This housing closes a 28 mm square valve body and guides its drive. Heights are from the body's top. Four M3 screws on a 22 mm square pull 250 N each; their heads, on 6 mm washers, seat at 9.5 mm under push-in plugs with 6.4 mm shanks. A ring flange, 25.7 mm wide and flush with the body, needs clamping; its cone and 18 mm spigot rise to 15 mm. A slider, 16.5 mm wide at 17 to 20 mm, has two keys at 20 to 26 mm, 4 mm wide and 19.6 mm across, and moves 1.5 mm down and 1.1 mm up. The stem's 16 mm collar thrusts up at 40 mm with up to 760 N; its 12 mm journal continues to the knob's hub at 48.2 mm. Outside, a lock ring on M22 x 1 left-hand travels 1 mm down to a stop at 33.5 mm. A brake ring above it has two 4 mm tabs, 19.3 mm apart, reaching down to 39 mm. Leaks must show. Acid fumes; 10,000 yearly.

One moulding can hold the slider, stem and lock thread on a common axis. PVDF takes the fumes and the steady screw load: 250 N under a 6 mm washer is 13 MPa.

The bores step down from the open mouth to the roof, so the core pulls one way. The slider's keyways also open at the mouth and narrow to 4.2 mm at the keys. The roof is 3.5 mm thick; 760 N shears it at about 4 MPa. A 16 mm tower above lengthens the stem's bearing to 8 mm and ends 0.2 mm under the knob's hub.

Four bosses rise to 21.5 mm, with wells that hide screw heads and take the plugs. Webs 5 mm thick tie them to the neck.

The 23 mm neck steps to the M22 thread at 33.5 mm, and that step stops the lock ring. Two slots in the thread, 4.2 mm wide, hold the brake's tabs. A 1.5 mm hole at 11 mm vents the dry side and shows a leak.

The model, in FreeCAD:

```python
"""Bonnet. Z starts at the valve's underside, so the body's top is at Z = 30: take off 30 for heights from there."""

import math

import FreeCAD as App
import Part
from FreeCAD import Vector

DRAFT = 0.6
PLAY = 0.3
CLOSE = 0.1
SLOPE = math.tan(math.radians(DRAFT))
SCREW_HOLE = 3.4
SCREW_SQUARE = 22
SCREW_SEAT = 39.5
BODY_TOP = 30
RECESS_D = 23.5
BONNET_W, FLANGE_T, BOSS_TOP, TIE_W, NECK_D, NECK_TOP = 30.4, 2, 51.5, 5, 23, 63.5
NECK_THREAD = 22
ROOF_Z = 70
ROOF_TOP = 73.5
BEARING_TOP = 78
VENT_D, VENT_Z = 1.5, 41
PLUG_D = 6.4
LOCK_TOP = 70
LOCK_TRAVEL = 1
TAB_SPAN = 19.3
HUB_D = 16
LEAD, TURNS, SET_TURNS = 0.75, 3.5, 2  # M10 x 0.75 left-hand
FOLLOW_UP = 0.5  # the needle closes on its seat, and can follow it this far before the slider meets the holding ring
SPIGOT_D = 18
SPRING_TOP = 47
GUIDE_D, KEY_D, KEY_W, KEY_PLAY, KEY_Z, KEY_L = 16.5, 19.6, 4, 0.2, 50, 6
STEM_D = 12
THRUST_D = 16
DROP, RISE = LEAD * SET_TURNS, LEAD * (TURNS - SET_TURNS)
STOP_Z = SPRING_TOP - DROP - FOLLOW_UP
SPIGOT_Z = BODY_TOP + (RECESS_D - SPIGOT_D) / 2
UP = Vector(0, 0, 1)


def corners(z=0):
    """The places of the four bonnet screws."""
    c = SCREW_SQUARE / 2
    return [Vector(c, c, z), Vector(-c, c, z), Vector(-c, -c, z), Vector(c, -c, z)]


def section(*points):
    """Half section of a round piece, from (diameter, height) or (diameter, height, corner radius)."""
    places = [Vector(d / 2, 0, z) for d, z, *_ in points]
    edges = []
    last = places[-1]
    for i, place in enumerate(places):
        if len(points[i]) == 3:
            radius = points[i][2]
            back = (places[i - 1] - place).normalize()
            ahead = (places[i + 1] - place).normalize()
            half = back.getAngle(ahead) / 2
            start = place + back * (radius / math.tan(half))
            end = place + ahead * (radius / math.tan(half))
            middle = place + (back + ahead).normalize() * (radius / math.sin(half) - radius)
            edges.append(Part.makeLine(last, start))
            edges.append(Part.Arc(start, middle, end).toShape())
            last = end
        else:
            edges.append(Part.makeLine(last, place))
            last = place
    return Part.Face(Part.Wire(edges))


def turned(*points):
    """Round piece about the Z axis, from the points of its half section."""
    return section(*points).revolve(Vector(0, 0, 0), UP, 360)


def rounded_square(radius, z):
    """Square outline with its corners rounded about the screws."""
    arcs = [Part.makeCircle(radius, place, UP, 90 * i, 90 * i + 90) for i, place in enumerate(corners(z))]
    edges = []
    for i, arc in enumerate(arcs):
        following = arcs[(i + 1) % 4]
        edges.append(arc)
        edges.append(Part.makeLine(arc.valueAt(arc.LastParameter), following.valueAt(following.FirstParameter)))
    return Part.Wire(edges)


def drafted_block(length, width, z, height):
    """Rectangular block on the Z axis, which narrows upwards from the height z."""
    outlines = []
    for rise in (0, height):
        x, y = length / 2 - SLOPE * rise, width / 2 - SLOPE * rise
        outlines.append(Part.makePolygon([Vector(-x, -y, z + rise), Vector(x, -y, z + rise), Vector(x, y, z + rise),
                                          Vector(-x, y, z + rise), Vector(-x, -y, z + rise)]))
    return Part.makeLoft(outlines, True, True)


def screw_holes(mouth, end):
    """The four cored screw holes, which narrow from the height mouth to the height end."""
    wide = SCREW_HOLE + 2 * SLOPE * (end - mouth)
    return [Part.makeCone(wide / 2, SCREW_HOLE / 2, end - mouth, place) for place in corners(mouth)]


deck = BODY_TOP + FLANGE_T
boss_r = (BONNET_W - SCREW_SQUARE) / 2

# flange
flange = Part.makeLoft([rounded_square(boss_r + 0.1, BODY_TOP),
                        rounded_square(boss_r + 0.1 - SLOPE * FLANGE_T, deck)], True, True)

# screw bosses
bosses = []
for place in corners(deck):
    boss = Part.makeCone(boss_r, boss_r - SLOPE * (BOSS_TOP - deck), BOSS_TOP - deck, place)
    rim = [e for e in boss.Edges if e.BoundBox.ZMin > BOSS_TOP - 0.01]
    bosses.append(boss.makeFillet(0.3, rim))

# webs from the bosses to the neck
webs = []
for angle in (45, -45):
    web = drafted_block(math.hypot(SCREW_SQUARE, SCREW_SQUARE), TIE_W, deck, BOSS_TOP - deck - 0.4)
    webs.append(web.rotated(Vector(0, 0, 0), UP, angle))

neck = turned((0, deck), (NECK_D + 2 * SLOPE * (NECK_TOP - deck), deck), (NECK_D, NECK_TOP), (NECK_THREAD, NECK_TOP),
              (NECK_THREAD, ROOF_TOP - 0.7), (NECK_THREAD - 1.4, ROOF_TOP), (HUB_D + 0.2, ROOF_TOP, 1),
              (HUB_D, BEARING_TOP), (0, BEARING_TOP))
bonnet = flange.multiFuse(bosses + webs + [neck]).removeSplitter()

# Seat for the ring's spigot, bore, roof, bearing for the stem
bore = turned((0, BODY_TOP), (RECESS_D + PLAY, BODY_TOP), (SPIGOT_D + CLOSE, SPIGOT_Z + 0.2), (SPIGOT_D + CLOSE - 0.4, STOP_Z + 0.5),
              (GUIDE_D + PLAY + 0.1, SPRING_TOP), (THRUST_D + PLAY, ROOF_Z, 0.3), (STEM_D + PLAY + 0.1, ROOF_Z),
              (STEM_D + PLAY - 0.1, BEARING_TOP), (0, BEARING_TOP))
bonnet = bonnet.cut(bore)

# keyways for the slider, open at the mouth
widening = KEY_PLAY + 2 * SLOPE * (KEY_Z + KEY_L - BODY_TOP)
bonnet = bonnet.cut(drafted_block(KEY_W + widening, KEY_D + widening, BODY_TOP, KEY_Z + KEY_L + RISE + 1 - BODY_TOP))

# keyways for the brake ring
key_w = KEY_W + KEY_PLAY
key_inner = (TAB_SPAN - PLAY) / 2
key_bottom = LOCK_TOP - LOCK_TRAVEL - PLAY
for y in (key_inner, -NECK_D / 2):
    bonnet = bonnet.cut(Part.makeBox(key_w, NECK_D / 2 - key_inner, ROOF_TOP - key_bottom, Vector(-key_w / 2, y, key_bottom)))

# wells for screw heads and plugs
well_depth = BOSS_TOP - SCREW_SEAT
for place in corners(SCREW_SEAT):
    bonnet = bonnet.cut(Part.makeCone(PLUG_D / 2 - SLOPE * well_depth, PLUG_D / 2, well_depth, place))
for hole in screw_holes(BODY_TOP, SCREW_SEAT):
    bonnet = bonnet.cut(hole)

# vent
bonnet = bonnet.cut(Part.makeCylinder(VENT_D / 2, BONNET_W / 2, Vector(0, 0, VENT_Z), Vector(0, 1, 0)))

result = bonnet.removeSplitter()
Part.show(result)
```
